- First gear of a servo's reduction, fixed on the motor's shaft.
- Shaft: 1.5 mm, knurled, 8.5 mN m stalled, up to 20,500 rpm, both ways.
- Datum: front end of the motor's nose, on the shaft's axis. The shaft ends 2.2 mm above it.
- Mating wheel: brass, 51 teeth, module 0.3, 20°, profile shift -0.4. Its axis is 9.0 mm away, and its teeth lie 0.6 to 1.6 mm above the datum.
- Room: a bore 4.7 mm across at its narrowest, with a roof 2.6 mm above the datum.
- Greased, indoors. 50,000 a year.
- It must go on without glue or a screw.

Nine teeth follow from the centres: at module 0.3, 9.0 mm takes 60 teeth, and the wheel has 51. So small a pinion is undercut and thin under its teeth. A shift of +0.4 eases both and balances the wheel's -0.4, so the centres stay put. The root comes to 2.19 mm and leaves 0.37 mm of metal over the bore; unshifted it would be 0.25 mm.

The load is light: 8.5 mN m at a 1.35 mm radius is 6.3 N per tooth. Brass carries it, and can be turned and hobbed quickly.

The bore is 1.45 mm, so the knurl bites as the pinion is pressed on. It is 2.0 mm long, twice the wheel's width. The extra length is there for grip on the shaft, and it keeps the wheel's teeth fully covered.

The model, in build123d:

```python
"""Motor pinion. z = 0 is its end toward the motor, 0.2 mm above the front end of the motor's nose."""

from collections import namedtuple
from math import acos, cos, pi, radians, sin, tan
from build123d import *

Gear = namedtuple("Gear", "module teeth shift backlash")
PRESSURE_ANGLE = 20
MOTOR_PINION = Gear(0.3, 9, 0.4, 0.0)
MOTOR_PINION_L = 2.0
MOTOR_PINION_BORE = 1.45
BASE = (Align.CENTER, Align.CENTER, Align.MIN)


def tip_d(gear):
    return gear.module * (gear.teeth + 2 + 2 * gear.shift)


def root_d(gear):
    return gear.module * (gear.teeth - 2.5 + 2 * gear.shift)


def flank(gear, root, tip, backlash):
    """Radius and half the tooth's angle at the root and at three points of the involute."""
    alpha = radians(PRESSURE_ANGLE)
    base = gear.module * gear.teeth / 2 * cos(alpha)
    on_base = (pi / 2 + 2 * gear.shift * tan(alpha) - backlash / gear.module) / gear.teeth + tan(alpha) - alpha
    start = max(base, root / 2)
    radii = [start, start + 0.4 * (tip / 2 - start), tip / 2]
    involute = [(r, on_base - tan(acos(base / r)) + acos(base / r)) for r in radii]
    return [(root / 2, on_base)] * (root / 2 < base) + involute


def polar(r, angle):
    return (r * cos(angle), r * sin(angle))


def toothed(gear):
    """The gear's outline, with a tooth on +x; the tips stand a little over size, for the blank to cut them."""
    # The hob rounds the roots, which are drawn sharp
    side, pitch = flank(gear, root_d(gear), tip_d(gear) + 0.02, gear.backlash), 2 * pi / gear.teeth
    with BuildSketch() as outline:
        with BuildLine():
            for middle in (k * pitch for k in range(gear.teeth)):
                up = [polar(r, middle - half) for r, half in side]
                down = [polar(r, middle + half) for r, half in side]
                for points in (up, down):
                    ThreePointArc(*points[-3:])
                    if len(points) > 3:
                        Line(*points[:2])
                Line(up[-1], down[-1])
                Line(down[0], polar(side[0][0], middle + pitch - side[0][1]))
        make_face()
    return outline.sketch


with BuildPart() as pinion:
    Cylinder(tip_d(MOTOR_PINION) / 2, MOTOR_PINION_L, align=BASE)
    extrude(toothed(MOTOR_PINION), MOTOR_PINION_L, dir=(0, 0, 1), mode=Mode.INTERSECT)
    Hole(MOTOR_PINION_BORE / 2)

result = pinion.part
```
